- A fixed axle for an idle roller that presses on a tank shell with up to 11 kN.
- It lies across a fork: two cheeks, each 8 mm thick, with inner faces 106 mm apart and 30.3 mm holes.
- The roller turns on two ball bearings of 30 mm bore and 16 mm width, centred 42 mm either side of the fork's middle.
- A shim pack, 2.5 mm thick on average, goes on outside one cheek to take up plate tolerance.
- The axle must come out from one side without a press, on the shop floor, when a tyre is changed.
- Dust, no water.
- 40 a year.

Bearings set the diameter, and strength follows easily. Each side carries 5.5 kN on a lever of 15 mm between bearing and cheek, which bends a 30 mm axle to about 31 MPa.

The fit matters more. The axle is ground to 29.98 mm: 0.02 mm of play lets it slide out by hand, yet the inner rings hardly shift under load.

One end has a head, 38 mm across and 6 mm thick, that stops against the cheek. The other has a circlip groove placed for 122 mm of fork, 2.5 mm of shims and 0.5 mm of play. A small relief under the head lets the grinding wheel run out. A 1 mm chamfer leads the tip through cheeks and bearings.

The pin is turned from 42CrMo4, induction hardened and ground, so repeated fitting doesn't score it, and then blackened.

CAD program (CadQuery, mm):

```python
"""Tip axle. z = 0 is the head's seat on the cheek, and the tip points to -Z; the fork's middle lies at z = -61."""

import cadquery as cq

CLIP = {30: (28.6, 1.5, 1.6), 40: (37.5, 1.75, 1.85), 50: (47, 2, 2.15)}  # DIN 471: groove, ring thickness, groove width
BEARING_FIT = 0.02
END_PLAY = 0.5
LEAD = 1
SHIM = 2.5  # packs of DIN 988 rings, chosen at assembly, take up the tolerance of rolled plate
PLATE = 8
TIP_W = 100
SMALL_D = 30
FORK_GAP = TIP_W + 6


def clip_groove(d, z):
    """A DIN 471 groove from z upward."""
    root, _, width = CLIP[d]
    return cq.Workplane("XY", origin=(0, 0, z)).circle(d).circle(root / 2).extrude(width)


CLIP_LAND = 8
PIN_HEAD, RELIEF = 6, 0.8
d = SMALL_D
grip = FORK_GAP + 2 * PLATE
fit = BEARING_FIT

r, tip, head = (d - fit) / 2, -grip - SHIM - CLIP_LAND, d / 2 + 4
result = (
    cq.Workplane("XZ")
    .moveTo(0, tip)
    .lineTo(r - LEAD, tip)
    .lineTo(r, tip + LEAD)
    .lineTo(r, -2 * RELIEF)
    .threePointArc((r - RELIEF, -RELIEF), (r, 0))  # run-out for the grinding wheel
    .lineTo(head, 0)
    .lineTo(head, PIN_HEAD)
    .lineTo(0, PIN_HEAD)
    .close()
    .revolve(360, (0, 0), (0, 1))
    .cut(clip_groove(d, -grip - SHIM - END_PLAY - CLIP[d][2]))
)
```
